Moulded caps close the elbow housings of a robot arm, and each needs a seal against dust and splashing water, IP54, at 0 to 40 °C. The yearly need is 800.

The housing's rim is a flat oval face, 155 × 175.5 mm outside, with an opening of 126 × 142.7 mm. From the oval's centre, with y along its length, M3 screws stand at (0, 79.3) and (±62.5, −33.5).

The cap has a recess 1 mm deep, 153.4 × 173.9 mm outside. It presses with the edge of its thin wall, about the outermost 2 mm of that recess, and with a boss at each screw. Round each screw a hard collar, 6 mm across, meets the housing and stops the cap. Three small screws, through the plastic cap into the aluminium housing, give little clamping force. The cap comes off for service, and the seal must not fall into the drive.

Three M3 screws cannot squeeze solid rubber evenly round a long plastic edge, so the seal has to be soft. I use closed-cell foam with adhesive on one side, 1.5 mm thick, die cut flat from sheet.

The hard collars close the recess to 1 mm, so the foam is always squeezed by 0.5 mm, a third of its thickness, however hard the screws are turned.

The outside is 153 × 173.5 mm, 0.2 mm inside the recess all round. The cap's wall presses only on the outer edge, but a strip that narrow would be limp and hard to place. I make the band 13 mm wide, so it encloses the screws. Three 6 mm holes locate it on the rim and let the collars through, with about 4.5 mm of foam outside each hole and 2.5 mm inside. The inner edge, 127 × 147.5 mm, stays on the housing's rim and does not hang into the opening.

Plain foam could fall into the drive: the collars are only 1 mm high and do not grip it, so it would be loose once the cap is off, and limp enough to fold through the opening. The adhesive therefore sticks the seal to the housing's clean rim, over its whole width, and it stays there when the cap comes off. The loose cap collars cannot carry it there, so three pins, 6 mm across with M3 ends, are first screwed into the rim's holes. The peeled seal slides down them and is pressed on by hand, and the pins come out before the cap goes on.

CAD program (CadQuery, mm):

```python
"""Cap gasket 32."""

import math
import cadquery as cq


def polar(radius, angle):
    return radius * math.cos(math.radians(angle)), radius * math.sin(math.radians(angle))


belly = 155
slant = 28
cap_inset = 8.5
cap_angles = (90, 205, 335)

# sponge, in a rebate of the cap; a collar under each screw is the stop
thick = 1.5
inset = 1
wide = 13
stop = 6


def cap_axes():
    return belly / 2, belly / 2 / math.cos(math.radians(slant))


def cap_spots():
    across, along = cap_axes()
    return [(polar(across - cap_inset, a)[0], polar(along - cap_inset, a)[1]) for a in cap_angles]


gasket = (
    cq.Workplane("XY")
    .ellipse(*(axis - inset for axis in cap_axes()))
    .ellipse(*(axis - inset - wide for axis in cap_axes()))
    .pushPoints(cap_spots())
    .circle(stop / 2)
    .extrude(thick)  # the face at z = 0 has the adhesive, and sticks to the housing's rim
)

result = gasket
```
